Soft fingers, 500 a year, are to grip food by air pressure alone. Datum: root at z = 0, grip side at x = 0, x away from the work.

- Vented, the tip must stand 21 to 35 mm outward and 80 to 100 mm below the root.
- At 100 kPa it must curl inward at least 25 mm, and still press with 1.3 N after 20 mm of tip travel. Vacuum of 80 kPa must open it; vented, it must return by itself. Limit 120 kPa.
- Holder above the root: a window from x 4 to 28, 18 mm wide, corner radii 5 mm at the grip side and 8.5 mm behind, 4.5 mm high. Above it a groove 3 mm high reaches 2 mm further out all round.
- A rigid air spigot, x 6 to 26 and 14 mm wide, comes down to z = 0. The joint must seal without glue and fit one way only.
- The finger gets no other support. It must be food grade, with a smooth grip face.

Curling without a mechanism needs one side that stretches and one that doesn't. The grip wall is 4.5 mm thick; behind it five hollow ribs, 31 mm high at 14 mm pitch, unfold under pressure. The face sweeps out on a 148 mm radius and puts the tip 28.7 mm outward and 87.6 mm down.

Rib walls are 3 and 2.6 mm near the root for stiffness, then 1.8 mm so the tip hooks. I estimate 1.8 N after 20 mm of travel, to be tested.

Food-grade silicone is pressed round a loose core in a steel mould, so no seam crosses the chambers. The 19 x 13 mm mouth must stretch by nearly half over the core's fins, and the passage floor has 1 mm corners so that the core has no edge to tear on.

The neck wall is 2.5 mm in a 2 mm gap, a 20% squeeze. Its collar stands out 1.2 mm and tapers to less than the window, so it pushes in and springs out behind.

CAD program (FreeCAD, mm):

```python
"""Bellows finger."""

import math
import FreeCAD as App
import Part
from FreeCAD import Vector

FINGER_W = 24
GRIP_WALL = 4.5  # the wall that doesn't stretch
SWEEP_R = 148  # the grip face sweeps outward on this radius
SWEEP_AXIS = Vector(SWEEP_R, 0, 0), Vector(0, -1, 0)
RIBS = 5
RIB_PITCH = 14
PITCH_R = 124  # lengths along the finger are measured on this radius, through the ribs' flanks
FINGER_L = 78.5
TIP_W = 18
TAPER_FROM = 65
LIP_ROUND = 1
RIB_H, RIB_T, RIB_FOOT = 31, 9.6, 6  # heights count from the grip face
RIB_CORNER, RIB_FOOT_CORNER, RIB_ROOT = 7.5, 6, 1.8
VALLEY_W, VALLEY_H, VALLEY_CORNER = 23, 20, 11  # a round arch, which the air can't bulge
NOSE = [(63, 23, 29.5, 9), (66, 22.6, 28, 9.5), (68.5, 21.6, 23, 9.5), (71, 20.2, 19, 9), (73.4, 18.8, 15.5, 8), (75.6, 17.4, 10.8, 6), (77.3, 16.4, 4, 2)]  # along, width, height, corner
VALLEY_WALL = 2
RIB_WALLS = [3, 2.6, 1.8, 1.8, 1.8]  # stiff at the root, which bears the grip; thin toward the tip, which hooks inward
ROOM_CORNER = 1  # along the passage's floor, so that the mould's core has no edge to tear on
NOSE_ROOM = [(63, 18, 26.3, 6.8), (65, 17.6, 24.3, 6.8), (67, 17, 20.3, 6.8), (69.4, 15.8, 16.8, 6.3), (71.7, 14.6, 13.6, 5.5), (73.6, 13.4, 9.5, 3.7)]
NECK_X0, NECK_X1, NECK_W = 4, 28, 18  # the mouth stretches by less than half to pass the core's fins
NECK_R_FLAT, NECK_R_BACK = 5, 8.5  # flat toward the grip face and round behind, so it fits one way only
NECK_H, NECK_WALL, MOUTH_DROP = 4.5, 2.5, 6
COLLAR_LAP, COLLAR_T, COLLAR_LAND = 1.2, 2.8, 0.6  # a barb: it tapers to less than the holder's window, and springs out behind it
FIT = 0.1  # a side, the collar's tip in the holder's window


def rounded(corners):
    """A face from square corners (x, y, radius)."""
    points = [Vector(x, y, 0) for x, y, radius in corners]
    bends = []
    for i, corner in enumerate(points):
        radius = corners[i][2]
        back = (points[i - 1] - corner).normalize()
        ahead = (points[(i + 1) % len(points)] - corner).normalize()
        middle = corner + (back + ahead) * (radius * (1 - math.sqrt(0.5)))
        bends.append((corner + back * radius, middle, corner + ahead * radius))
    edges = []
    for i, (start, middle, end) in enumerate(bends):
        if corners[i][2]:
            edges.append(Part.Arc(start, middle, end).toShape())
        edges.append(Part.LineSegment(end, bends[(i + 1) % len(bends)][0]).toShape())
    return Part.Face(Part.Wire(edges))


def neck_outline(grow=0):
    """Corners of the finger's neck, grown all round for collar and groove, or shrunk for mouth and spigot."""
    x0, x1, y = NECK_X0 - grow, NECK_X1 + grow, NECK_W / 2 + grow
    return [(x0, -y, NECK_R_FLAT + grow), (x1, -y, NECK_R_BACK + grow), (x1, y, NECK_R_BACK + grow), (x0, y, NECK_R_FLAT + grow)]


def neck_part(grow, z, height):
    """A straight length of the neck, from z upward."""
    return rounded(neck_outline(grow)).translated(Vector(0, 0, z)).extrude(Vector(0, 0, height))


def station(along):
    """The placement across the finger at that length: x across, y from the grip face toward the back."""
    turn = along / PITCH_R
    c, s = math.cos(turn), math.sin(turn)
    return App.Placement(Vector(SWEEP_R * (1 - c), 0, -SWEEP_R * s), App.Rotation(Vector(0, 1, 0), Vector(c, 0, s), Vector(s, 0, -c), "ZXY"))


def placed(shape, placement):
    return shape.transformed(placement.toMatrix())


def arch(width, foot, height, corner, foot_corner=0):
    """A section of the finger."""
    y = width / 2
    return rounded([(-y, foot, foot_corner), (y, foot, foot_corner), (y, height, corner), (-y, height, corner)])


def rib(wall):
    """One round rib; with a wall, its chamber."""
    half = RIB_T / 2 - wall
    profile = arch(FINGER_W - 2 * wall, RIB_FOOT + wall, RIB_H - wall, RIB_CORNER - wall, RIB_FOOT_CORNER - wall)
    body = profile.translated(Vector(0, 0, -half)).extrude(Vector(0, 0, 2 * half))
    rims = [e for e in body.Edges if abs(abs(e.CenterOfMass.z) - half) < 1e-3]
    return body.makeFillet(half - 0.2, rims)


def bellows(wall, rib_walls, foot, foot_corner, nose):
    """Five ribs on a spine, and the nose that it ends in; with walls, the air inside them."""
    ribs = [placed(rib(rib_wall), station((k + 0.5) * RIB_PITCH)) for k, rib_wall in enumerate(rib_walls)]
    section = placed(arch(VALLEY_W - 2 * wall, foot, VALLEY_H - wall, VALLEY_CORNER - wall, foot_corner), station(wall))
    spine = section.revolve(*SWEEP_AXIS, math.degrees((RIBS * RIB_PITCH + 1 - wall) / PITCH_R))
    body = spine.fuse(ribs)

    # the ribs' roots are the edges that lie on both the spine and a rib
    all_ribs = Part.makeCompound(ribs)
    roots = []
    for e in body.Edges:
        middle = Part.Vertex(e.valueAt((e.FirstParameter + e.LastParameter) / 2))
        if spine.distToShape(middle)[0] < 1e-3 and all_ribs.distToShape(middle)[0] < 1e-3:
            roots.append(e)
    body = body.makeFillet(RIB_ROOT, roots)

    # from the middle of the last rib on, the nose takes the spine's place
    beyond = placed(Part.makeBox(100, 100, 50, Vector(-50, -50, 0)), station(nose[0][0]))
    body = body.cut(beyond).fuse(ribs[-1].common(beyond)).removeSplitter()
    sections = [placed(arch(width, foot, height, corner, foot_corner), station(along)).OuterWire for along, width, height, corner in nose]
    return body, Part.makeLoft(sections, True, False, False, 8)


def finger_skin():
    """The finger as one solid, with its root at z = 0 and the grip face at x = 0."""
    root = Part.Face(Part.makePolygon([
        Vector(0, -FINGER_W / 2, 0),
        Vector(GRIP_WALL, -FINGER_W / 2, 0),
        Vector(GRIP_WALL, FINGER_W / 2, 0),
        Vector(0, FINGER_W / 2, 0),
        Vector(0, -FINGER_W / 2, 0),
    ]))
    skin = root.revolve(*SWEEP_AXIS, math.degrees(FINGER_L / PITCH_R))

    start, end = station(TAPER_FROM), station(FINGER_L)
    chord = end.Base - start.Base
    length = chord.Length
    across = Vector(0, 1, 0)
    taper = App.Placement(start.Base, App.Rotation(chord, across, chord.cross(across), "ZXY"))
    wedges = []
    for side in (1, -1):
        outline = [(0, FINGER_W / 2), (2 * length, TIP_W - FINGER_W / 2), (2 * length, FINGER_W), (0, FINGER_W), (0, FINGER_W / 2)]
        face = Part.Face(Part.makePolygon([Vector(x, side * y, -2 * GRIP_WALL) for x, y in outline]))
        wedges.append(placed(face.extrude(Vector(0, 0, 4 * GRIP_WALL)), taper))
    skin = skin.cut(wedges)

    to_end = end.inverse()
    lips = [e for e in skin.Edges if abs(to_end.multVec(e.CenterOfMass).z) < 1e-3 and e.BoundBox.YLength > GRIP_WALL]
    skin = skin.makeFillet(LIP_ROUND, lips)

    body, nose = bellows(0, [0] * RIBS, 1, 0, NOSE)
    neck = neck_part(0, -MOUTH_DROP, MOUTH_DROP + NECK_H)
    collar = neck_part(COLLAR_LAP, NECK_H, COLLAR_LAND)
    barb = Part.makeLoft([rounded(neck_outline(lap)).translated(Vector(0, 0, NECK_H + z)).OuterWire for z, lap in ((COLLAR_LAND, COLLAR_LAP), (COLLAR_T, -FIT))], True, True)
    return skin.fuse([body, neck, collar, barb]).removeSplitter().fuse(nose)


def finger_room():
    """The air inside the finger: five chambers on one passage, and the mouth"""
    body, nose = bellows(VALLEY_WALL, RIB_WALLS, GRIP_WALL, ROOM_CORNER, NOSE_ROOM)
    mouth = neck_part(-NECK_WALL, -MOUTH_DROP, MOUTH_DROP + NECK_H + COLLAR_T + 1)
    return body.fuse([nose, mouth])


result = finger_skin().cut(finger_room())
Part.show(result)
```
